Job: close the outer side of a pool cleaner's wheel, and keep its rubber track from walking off. Four per cleaner, 80,000 a year. Sizes are from the wheel's axis, and outward from the hub's inner face.

- Hub: its rim ends at 27.6, with a bore of 72.8 mm there and track ribs out to 41.1 mm radius. Four posts end at 17, at 26 mm radius and at 18, 162, 234 and 306 degrees. 2.9 mm screws come from the inside through their 3.3 mm holes.
- Bearing in the hub: outer ring 24 mm, outer face at 21. The cover must keep it in.
- A 24 mm button sits in the centre, underside at 29.3. Its 17.4 mm wide stem passes inward.
- Track: up to 27.4, band out to 43.6 mm radius, treads to 48.
- The cover must not touch the floor, or reach beyond 32.
- The owner counts the wheel's turns by eye from the pool's edge.
- Sun and pool water.

The cover is what people see of the wheel and it carries little load, so ABS is enough, moulded in one piece. It must be a grade stabilised against sunlight, since plain ABS fades and turns brittle outdoors.

A flange 2.2 mm thick reaches 45.5 mm radius. It stands 1.9 mm above the track's band, so the track can't climb over it, and stays 2.5 mm off the floor. The track pushes it outward, away from the hub's rim, so the flange must bear that by itself. If the cleaner's whole weight of 20 N pushes at the band's edge, 7.6 mm beyond the spigot, and 15 mm of the flange's length take it, the stress is 20 x 7.6 / (15 x 2.2² / 6) = 13 MPa; ABS yields at about 40. A spigot leads the cover into the hub's bore with 0.35 mm of play all round, and the screws, with 0.2 mm in the posts' holes, centre it.

Five windows leave five spokes, cored from behind to keep the walls even. Bosses under four spokes come down to the hub's posts and take the screws, so no screw shows outside. The fifth spoke is free for a raised ring, 11.6 mm across with a 6 mm hole. It is the one odd mark on the wheel, and the eye can follow it. The ring stands on the spoke's front wall alone. An 11 mm sleeve behind it would merge with the spoke's sides into walls 4.8 mm thick, against 2.7 mm in the other spokes, and these would leave sink marks.

A collar behind the centre ends 0.1 mm from the bearing and holds it in. In front, a 25 mm recess takes the button's head.

The part in CadQuery (millimetres):

```python
"""Wheel cover."""

import math
import cadquery as cq

DRAFT = 0.6
SLOPE = math.tan(math.radians(DRAFT))
PLAY = 0.2
FLANGE_R, FLANGE_FROM, FLANGE_TO = 45.5, 27.6, 29.8
SPOKES, SPOKE_HALF, SPOKE_FROM, SPOKE_FIELD = 5, 7, 20, 1.5
WINDOW_R, WINDOW_IN = 35, 20
MARKER_R, MARKER_D, MARKER_HOLE = 29, 11.6, 6
BOSS_D = 29
BUTTON_D = 24
BUTTON_FROM = 29.3
DRUM_BORE = 36.4
CUP_R = 26
CUP_TO = 17
WHEEL_BEARING_AT = 16
SCREW = (2.9, 9.5)
WHEEL_BEARING = (15, 24, 5)


def polar(r, degrees, about=(0, 0)):
    return (about[0] + r * math.cos(math.radians(degrees)), about[1] + r * math.sin(math.radians(degrees)))


def both_sides(half):
    """An outline from its half at +u."""
    return [*half, *((-u, v) for u, v in reversed(half))]


def spun(points, at=(0, 0)):
    """A half section (radius, height) revolved about the vertical through at."""
    return cq.Workplane("XZ", origin=(*at, 0)).polyline(points).close().revolve(360, (0, 0, 0), (0, 1, 0))


def drafted(shape, start, end, slope=SLOPE):
    """An extrusion that narrows by its draft; shape(d) gives the outline moved outward by d."""
    return (
        cq.Workplane("XY", origin=(0, 0, start))
        .polyline(shape(0)).close()
        .workplane(offset=end - start)
        .polyline(shape(-slope * abs(end - start))).close()
        .loft(ruled=True)
    )


def peg(d, start, end, at=(0, 0), slope=SLOPE):
    """A round boss or cored hole, d across at start, that narrows by its draft toward end."""
    return spun([(0, start), (d / 2, start), (d / 2 - slope * abs(end - start), end), (0, end)], at)


def pilot(screw, start, end, at=(0, 0)):
    """The cored hole of a thread-forming screw."""
    return peg(round(0.8 * screw[0] + 0.1, 1), start, end, at)


CUPS = [polar(CUP_R, 90 + 360 * k / SPOKES) for k in range(1, SPOKES)]  # under each spoke but the marker's
WHEEL_BEARING_TO = WHEEL_BEARING_AT + WHEEL_BEARING[2]


def window(d, z):
    """One of the five windows of a wheel, round +u: its outline at height z."""
    r, w, floor, half = WINDOW_R + d, SPOKE_HALF - d, WINDOW_IN - d, math.radians(180 / SPOKES)
    tip = polar(r, 180 / SPOKES - math.degrees(math.asin(w / r)))
    foot = floor * math.tan(half) - (w + 0.6) / math.cos(half)
    return (
        cq.Workplane("XY", origin=(0, 0, z))
        .moveTo(floor, -foot)
        .lineTo(tip[0], -tip[1])
        .threePointArc((r, 0), tip)
        .lineTo(floor, foot)
        .close()
        .val()
    )


def star(d, short=0.0):
    """The sunk field that runs from the boss out along the spokes."""
    w, floor, end, half = SPOKE_HALF - 3.3 + d, WINDOW_IN - 3.4 + d, WINDOW_R - short + d, math.radians(180 / SPOKES)
    root = (floor - (w + 0.6) * math.sin(half)) / math.cos(half)
    arm = ((root, -w - 0.6), (end, -w), (end, w), (root, w + 0.6))
    return [polar(side, 180 + 360 * k / SPOKES, polar(r, 90 + 360 * k / SPOKES)) for k in range(SPOKES) for r, side in arm]


top, field, under, hole = FLANGE_TO, FLANGE_TO - SPOKE_FIELD, FLANGE_TO - 3.2, MARKER_HOLE / 2

# Flange with a rounded rim, and a spigot that enters the hub
cover = (
    cq.Workplane("XZ")
    .moveTo(0, SPOKE_FROM)
    .lineTo(DRUM_BORE - 0.55, SPOKE_FROM)
    .lineTo(DRUM_BORE - 0.35, FLANGE_FROM)
    .lineTo(FLANGE_R, FLANGE_FROM)
    .lineTo(FLANGE_R - 0.05, top - 0.6)
    .threePointArc((FLANGE_R - 0.25, top - 0.2), (FLANGE_R - 0.7, top))
    .lineTo(0, top)
    .close()
    .revolve(360, (0, 0, 0), (0, 1, 0))
)

# The spokes are cored from behind
cover = cover.cut(drafted(lambda d: star(d + 1.2, 2.4), SPOKE_FROM, under, slope=0.03))
opening = cq.Solid.makeLoft([window(d, z) for z, d in ((SPOKE_FROM, -0.55), (top - 0.6, -0.3), (top, 0.2))], True)
cover = cover.cut(
    cq.Workplane("XY")
    .polarArray(0, 90 + 180 / SPOKES, 360, SPOKES)
    .eachpoint(lambda loc: opening.moved(loc))
)

# The sunk star, and a pointed pad on four of the spokes
cover = cover.cut(drafted(star, top, field, slope=0.2))
pad = (
    cq.Workplane("XY", origin=(0, 0, field))
    .polyline(both_sides([(0.8, 18), (2.9, 21.5), (2.7, WINDOW_R - 0.9)]))
    .close()
    .extrude(top - 0.5 - field, taper=math.degrees(math.atan(0.3)))
)
for k in range(1, SPOKES):
    cover = cover.union(pad.rotate((0, 0, 0), (0, 0, 1), 360 * k / SPOKES))

# The boss round the button, and behind it a collar that keeps the bearing in the hub
cover = (
    cover
    .union(peg(BOSS_D, field, top + 1.2, slope=0.15))
    .union(peg(WHEEL_BEARING[1] + 0.6, under, WHEEL_BEARING_TO + 0.1, slope=0.025))
    .cut(peg(BUTTON_D + 1, top + 1.2, BUTTON_FROM - PLAY))
    .cut(peg(WHEEL_BEARING[1] - 2.5, top, SPOKE_FROM, slope=0.025))
)

# The marker ring by which the wheel's turns are counted; a sleeve behind it would thicken the spoke's sides
cover = cover.union(peg(MARKER_D, field, top + 0.8, (0, MARKER_R), slope=0.15)).cut(
    spun(
        [(0, SPOKE_FROM), (hole - 0.15, SPOKE_FROM), (hole, top + 0.2), (hole + 0.6, top + 0.8), (0, top + 0.8)],
        (0, MARKER_R),
    )
)

# Screw bosses
for at in CUPS:
    cover = cover.union(peg(6.4, under, CUP_TO, at)).cut(pilot(SCREW, CUP_TO, under - 0.2, at))

result = cover
```
